The camera needs a stand that straddles the motor. Datum: rear face of a filter housing, 134 mm square and upright, and the motor axis at its centre.

The housing takes four M4 screws from behind, on a 110 mm square about the motor axis. The motor is 28 mm square and stands out 32 mm. A sensor 7 mm across stands out 6 mm, 36 mm to one side and 36 mm below.

The lens axis is 39 mm above the motor axis. The camera, 70 x 70 mm, must sit with its front face 42 mm behind the housing, held by four M4 screws from the front on a 56 mm square about the lens axis. The lens, 42 mm across, runs forward from it into the housing.

Camera and lens weigh 0.67 kg. They must not sag or tilt, or focus drifts across the picture. 1,500 a year.

A hat section does it: two feet on the housing, two legs, and a top plate for the camera. It is cut and bent from one piece of 2 mm DC01 with four bends, then powder-coated black.

The legs stand 82 mm apart inside, which clears the motor easily and the sensor by 1.5 mm. The top plate's rear face is at 42 mm, and its front stays 8 mm off the motor.

The legs are upright plates 143 mm high, so the camera's weight loads them edgewise. With the weight about 50 mm out, 6.6 N x 50 mm = 0.33 Nm; on two legs of 2 x 143 mm that is about 0.02 MPa. Sag isn't a concern, and the sheet's thickness is set by handling and flatness.

The top plate has a 46 mm hole, wide enough for the lens to pass, and four 4.5 mm holes. The feet have 4.8 mm holes and reach the housing's full width.

The part in build123d (millimetres):

```python
"""Camera bracket.

The origin is on the motor axis at the housing's front face, 21 mm ahead of the datum; y is up and z points to the rear.
"""

from functools import cache
from math import radians, sin
from build123d import *

SHEET = 2
BEND = 2
FILTER_R = 39
HOUSING = 134
HOUSING_T = 21
HOUSING_HOLES = 110
LENS_D = 42
CAMERA = (70, 70, 48)
CAMERA_AT = 63
CAMERA_HOLES = 56
BRACKET_X = 42


def places(plane, points, lift=0, flip=False):
    """Places on a plane, lifted along its normal, and turned over if flip."""
    return [plane.location * Pos(u, v, lift) * Rot(X=180 * flip) for u, v in points]


def both(*points):
    return [(side * u, v) for side in (1, -1) for u, v in points]


def square(pitch, v=0):
    return both((pitch / 2, v - pitch / 2), (pitch / 2, v + pitch / 2))


def pins(spots, d, start, end, draft=0):
    """Cylinders or drafted cones along the axes of places, d across at start."""
    low = d - 2 * abs(end - start) * sin(radians(draft))
    axis = Plane((0, 0, start), z_dir=(0, 0, end - start))
    pin = Solid.make_cone(d / 2, low / 2, abs(end - start), axis) if draft else Solid.make_cylinder(d / 2, abs(end - start), axis)
    return [spot * pin for spot in spots]


def strip(plane, points, width):
    """Sheet bent along the middle line through points, reaching width along the plane's normal."""
    with BuildPart() as sheet:
        with BuildSketch(plane):
            with BuildLine():
                FilletPolyline(*points, radius=BEND + SHEET / 2)
            trace(line_width=SHEET)
        extrude(amount=width, dir=plane.z_dir)
    return sheet.part


@cache
def make_camera_bracket():
    foot, top, reach = HOUSING_T + SHEET / 2, CAMERA_AT - SHEET / 2, HOUSING / 2
    with BuildPart() as bracket:
        add(strip(Plane.XZ.offset(-FILTER_R - CAMERA[1] / 2 - 2), [(-reach, foot), (-BRACKET_X, foot), (-BRACKET_X, top), (BRACKET_X, top), (BRACKET_X, foot), (reach, foot)], FILTER_R + CAMERA[1] / 2 + 2 + reach))
        for points, d in ((square(HOUSING_HOLES), 4.8), (square(CAMERA_HOLES, FILTER_R), 4.5), ([(0, FILTER_R)], LENS_D + 4)):
            add(pins(places(Plane.XY, points), d, 0, CAMERA_AT), mode=Mode.SUBTRACT)
    return bracket.part


result = make_camera_bracket()
```
